- Closes a rinsing bowl's 200 mm mouth and carries window, seal, lock key and handle.
- Datum: mouth's centre, x away from the hinge, y up; inner face 2.2 mm before the bowl's steel faceplate.
- Hinge: axis x = −140, 9.5 mm from the inner face; two 6 mm pins in flanged bushes, 8 mm outside; blocks from y = ±76 outward, reaching x = −112. Opens 130°.
- Window: 140 mm disc, rim 5.5 mm, 118 mm raised centre.
- Seal carrier, inside: 12 M4 inserts on a 76 mm radius, the first 15° from the x axis, each pulling with an estimated 375 N. Seal gas enters at x = −87 from an M5 elbow outside.
- Lock key: 2 mm foot, 16 × 28 mm, centred at (119, 48); two M4 at (117, 40) and (117, 56).
- Handle: M5 at (100, ±28).
- Cabinet opening: x = 139, y = ±132, corners cut 62 mm at 45°.
- Splashes, up to 100 °C.
- 150 a year.

A flat slab of polypropylene, 19 mm thick, takes everything the door carries. It doesn't rust, and routing needs no mould at 150 a year. The thickness leaves 5.5 mm round the hinge bushes and room for handle threads 13 mm deep.

The outline keeps at least 4 mm to the cabinet's opening. On the hinge side it narrows to 145 mm to fit between the blocks, with 3.5 mm at each end for the bush's flange and for growth when hot. The hinge edge is rounded by 8 mm: a square corner would swing 13.5 mm from the axis and hit the faceplate at 11.8 mm; the rounded one reaches 10.2 mm.

The window's rim lies flush in a 5.5 mm recess, behind a 120 mm opening.

Polypropylene creeps under tight screws. The carrier's 12 holes are therefore 6.5 mm wide, for steel sleeves that take the preload. The plastic bears only the 375 N, under 12 mm washers: 375 / 80 mm² = 4.7 MPa.

The model, in OpenSCAD:

```openscad
// Door.

$fn = 96;

SLAB = 19.05;
LIMITER_HOLE = 6.5;
DOOR_X = 135;
DOOR_H = 256;
DOOR_CORNER = 62;
HINGE_X = -140;
HINGE_Y = 94;
HINGE_H = 36;
HINGE_W = 38;
HINGE_ROUND = 8;
HINGE_BUSH = [6, 8, 10];
KNUCKLE_GAP = 3.5;
SIGHT_R = 60;
SIGHT_BEVEL = 3;
PANE_R = 70;
CARRIER_SCREW_R = 76;
CARRIER_SCREW_COUNT = 12;
SEAL_R = [89, 96.5];
PANE_RIM_T = 5.5;  // the pane's rim is routed to this, so that the sheet's tolerance stays out of the squeeze of the seal carrier's O-rings
PANE_SEAT_R = PANE_R + 0.5;
DOOR_RECESS = [12.5, 8];
HANDLE_X = 100;
HANDLE_SCREW_Y = 28;
LOCK_AT = [126, 48];
KEY_SCREWS = [[-9, -8], [-9, 8]];
KEY_POCKET = [20, 32, 3.5, -7, 0];  // width, height, corner radius, x and y from the lock
KEY_SUNK = 3;

UP = [0, 0, 0];
DOWN = [180, 0, 0];
eps = 0.01;

function ring_of(radius, count, start = 0, z = 0) =
    [for (k = [0 : count - 1])
        let (a = start + k * 360 / count)
        [radius * cos(a), radius * sin(a), z]];

CARRIER_SCREWS = ring_of(CARRIER_SCREW_R, CARRIER_SCREW_COUNT, 180 / CARRIER_SCREW_COUNT, SLAB);

function xy(p) = [p[0], p[1]];
function unit(v) = v / norm(v);

// The arc that rounds corner p, between its neighbours a and b.
function corner(a, p, b) =
    p[2] == 0 ? [xy(p)] :
    let (
        u = unit(xy(a) - xy(p)),
        v = unit(xy(b) - xy(p)),
        angle = acos(u * v),
        centre = xy(p) + unit(u + v) * p[2] / sin(angle / 2),
        first = xy(p) + u * p[2] / tan(angle / 2) - centre,
        start = atan2(first[1], first[0]),
        turn = (cross(u, v) < 0 ? 1 : -1) * (180 - angle),
        steps = ceil($fn * abs(turn) / 360)
    )
    [for (i = [0 : steps]) centre + p[2] * [cos(start + turn * i / steps), sin(start + turn * i / steps)]];

// A polygon through (x, y, corner radius).
module outline(points) {
    n = len(points);
    polygon([for (i = [0 : n - 1]) each corner(points[(i + n - 1) % n], points[i], points[(i + 1) % n])]);
}

module drill(places, way, d, depth) {
    for (p = places)
        translate(p) rotate(way) translate([0, 0, -eps])
            cylinder(d = d, h = depth + eps);
}

function rounded(width, height, r, x = 0, y = 0) =
    [for (c = [[1, 1], [-1, 1], [-1, -1], [1, -1]])
        [x + c[0] * width / 2, y + c[1] * height / 2, r]];

SEAL_PORT_X = 2 - SEAL_R[0];
SEAL_PORT_D = 2.5;
KNUCKLE_Y = HINGE_Y - HINGE_H / 2 - KNUCKLE_GAP;
HINGE_EDGE = HINGE_X - SLAB / 2;

module door_outline() {
    half = DOOR_H / 2;
    notch = HINGE_X + HINGE_W - 8;
    upper = [
        [DOOR_X, half - DOOR_CORNER, 6],
        [DOOR_X - DOOR_CORNER, half, 6],
        [notch, half, 3],
        [notch, KNUCKLE_Y, 5],
        [HINGE_EDGE, KNUCKLE_Y, 0]
    ];
    lower = [for (i = [len(upper) - 1 : -1 : 0]) [upper[i][0], -upper[i][1], upper[i][2]]];
    outline(concat(upper, lower));
}

// What the rounding takes off the two long edges at the hinge.
module hinge_rounding() {
    rotate([90, 0, 0])
        linear_extrude(DOOR_H, center = true)
            difference() {
                translate([HINGE_EDGE - eps, -eps])
                    square([HINGE_ROUND + eps, SLAB + 2 * eps]);
                hull()
                    for (z = [HINGE_ROUND, SLAB - HINGE_ROUND])
                        translate([HINGE_EDGE + HINGE_ROUND, z]) circle(HINGE_ROUND);
            }
}

// The sight opening, with the pane's seat inside and the bevel outside.
module sight() {
    rotate_extrude($fn = 288)
        polygon([
            [0, -eps],
            [PANE_SEAT_R, -eps],
            [PANE_SEAT_R, PANE_RIM_T],
            [SIGHT_R, PANE_RIM_T],
            [SIGHT_R, SLAB - SIGHT_BEVEL],
            [SIGHT_R + SIGHT_BEVEL + eps, SLAB + eps],
            [0, SLAB + eps]
        ]);
}

// x and y are from the mouth's centre; z = 0 is the door's inner face, and z points outward.
module door() {
    difference() {
        linear_extrude(SLAB) door_outline();
        hinge_rounding();
        sight();
        drill(CARRIER_SCREWS, DOWN, LIMITER_HOLE, SLAB + eps);
        drill(CARRIER_SCREWS, DOWN, DOOR_RECESS[0], DOOR_RECESS[1]);
        for (s = [-1, 1])
            drill([[HINGE_X, s * KNUCKLE_Y, SLAB / 2]], [s * 90, 0, 0], HINGE_BUSH[1], 14);
        drill([[SEAL_PORT_X, 0, SLAB]], DOWN, SEAL_PORT_D, SLAB + eps);
        drill([[SEAL_PORT_X, 0, SLAB]], DOWN, 5, 7);
        drill([for (s = [-1, 1]) [HANDLE_X, s * HANDLE_SCREW_Y, SLAB]], DOWN, 5, 13);
        translate([LOCK_AT[0], LOCK_AT[1], -eps])
            linear_extrude(KEY_SUNK + eps)
                outline(rounded(KEY_POCKET[0], KEY_POCKET[1], KEY_POCKET[2], KEY_POCKET[3], KEY_POCKET[4]));
        drill([for (p = KEY_SCREWS) [LOCK_AT[0] + p[0], LOCK_AT[1] + p[1], KEY_SUNK]], UP, 4, 11.5);
    }
}

door();
```
